Needed: 400,000 a year of the piece that holds a plastic tube in a push-in joint, and lets it go when a button is pressed. Heights count outward from the washer it lies on.

- Tube of 6.25 to 6.45 mm, pushed in by hand, then pulled outward with 65 N.
- Housing bore 10.5 mm.
- Washer below: flat outside 9.3 mm diameter; inside that, a funnel narrowing to 6.6 mm at 2.7 mm depth.
- Sleeve above, at 0.30 mm: flat from 8.55 to 9.3 mm diameter, then falling away by 0.15 mm over the next 0.6 mm of radius.
- The washer also passes 70 N to the sleeve through this piece, at 9.3 mm diameter.
- The button's nose, a closed ring 7.3 mm across, rests at 0.07 mm and travels 1.0 mm inward. That must free the largest tube with 10 N or less, and the piece must push the nose back.
- Air, -18 to 93 °C.

Grip must grow with the pull, so I use eight teeth that lean inward at 50° and bite with their sheared tips. The free tips form a 5.9 mm circle, 0.45 mm under a 6.35 mm tube.

The hard part is opening them to about 6.7 mm without a set. Bending the teeth alone, 2.2 mm long, would strain 0.15 mm strip by 1.5 × 0.15 × 0.52 / 2.2² = 2.4%, far past its spring limit of about 0.7%. The 0.30 mm gap leaves 0.15 mm of play, so the rim can dish instead. I keep it slender: 0.43 mm wide between the teeth.

Each tooth joins the rim by a 0.9 mm neck with 0.2 mm corner radii, then widens round the bend to 1.6 mm. The neck's root lies 0.25 mm inside the sleeve's edge, so the washer's load hardly bends it.

Hard 301 strip, pierced, bent and blanked in a progressive die, suits the quantity. The bend radius is 0.6 mm, four thicknesses.

CAD program (CadQuery, mm):

```python
"""Grab ring. A flat spring rim with wide teeth on narrow necks; they lean down into the washer's funnel and bite with their sheared tips."""

from math import cos, pi, radians, sin, sqrt, tan
import cadquery as cq

TUBE_D = 6.35
RING_D = 10.4
RING_T = 0.15
RIM_BORE, LINK_R, NECK_W, NECK_R = 9.2, 2.5, 0.9, 0.2  # an octagon with round corners, and a neck on each flat
TEETH, TOOTH_ANGLE, TOOTH_W = 8, 50, 1.6  # the line from the sleeve's 9.3 mm edge to the tip slopes less than the blade, so a pull draws the tips in
GRIP_D = TUBE_D - 0.45  # circle of the free tips, held to +-0.05; the pressed button opens it to 6.7
BEND_R, BEND_K = 4 * RING_T, 0.5
SLANT = radians(TOOTH_ANGLE)
ROOT_R = RIM_BORE / 2 - NECK_R
KNEE_R = ROOT_R - (BEND_R + RING_T) * sin(SLANT)  # where a tooth's bend ends and its blade begins
KNEE_Z = (BEND_R + RING_T) * cos(SLANT) - BEND_R
BEND_L = SLANT * (BEND_R + BEND_K * RING_T)
BLADE_L = (KNEE_R - GRIP_D / 2) / cos(SLANT)
EYE_R = ROOT_R - BEND_L - BLADE_L  # the hole in the flat ring that leaves the tips hollow


def turned(x, y, angle):
    """The point (x, y) turned about the ring's axis."""
    return (x * cos(angle) - y * sin(angle), x * sin(angle) + y * cos(angle))


sections = []
for share in (0, 0.25, 0.5, 0.75, 1):  # the neck widens round the bend
    plane = cq.Plane((ROOT_R, 0, -BEND_R), (0, 1, 0), (cos(share * SLANT), 0, sin(share * SLANT)))
    width = NECK_W + share * (TOOTH_W - NECK_W)
    sections.append(cq.Workplane(plane).center(0, BEND_R + RING_T / 2).rect(width, RING_T).val())
bend = cq.Workplane(obj=cq.Solid.makeLoft(sections))

tip_x = -BLADE_L - EYE_R + sqrt(EYE_R**2 - (TOOTH_W / 2) ** 2)
blade = (
    cq.Workplane(cq.Plane((KNEE_R, 0, KNEE_Z), (cos(SLANT), 0, sin(SLANT)), (-sin(SLANT), 0, cos(SLANT))))
    .moveTo(0, -TOOTH_W / 2)
    .lineTo(0, TOOTH_W / 2)
    .lineTo(tip_x, TOOTH_W / 2)
    .threePointArc((-BLADE_L, 0), (tip_x, -TOOTH_W / 2))
    .close()
    .extrude(-RING_T)
)
tooth = bend.union(blade)

flat_r = RIM_BORE / 2
flat_y = (flat_r - LINK_R) * tan(pi / TEETH)  # half the straight part of a flat
link_top = (flat_r - LINK_R) / cos(pi / TEETH) + LINK_R
foot_y = NECK_W / 2 + NECK_R
arc_x = ROOT_R + NECK_R * sin(pi / 4)
arc_y = foot_y - NECK_R * sin(pi / 4)

bore = cq.Workplane("XY").moveTo(flat_r, -flat_y)
for i in range(TEETH):
    a = 2 * pi * i / TEETH
    bore = (
        bore.lineTo(*turned(flat_r, -foot_y, a))
        .threePointArc(turned(arc_x, -arc_y, a), turned(ROOT_R, -NECK_W / 2, a))
        .lineTo(*turned(ROOT_R, NECK_W / 2, a))
        .threePointArc(turned(arc_x, arc_y, a), turned(flat_r, foot_y, a))
        .lineTo(*turned(flat_r, flat_y, a))
        .threePointArc(turned(link_top, 0, a + pi / TEETH), turned(flat_r, -flat_y, a + 2 * pi / TEETH))
    )

ring = cq.Workplane("XY").circle(RING_D / 2).extrude(RING_T).cut(bore.close().extrude(RING_T))
for i in range(TEETH):
    ring = ring.union(tooth.rotate((0, 0, 0), (0, 0, 1), 360 / TEETH * i))

result = ring
```
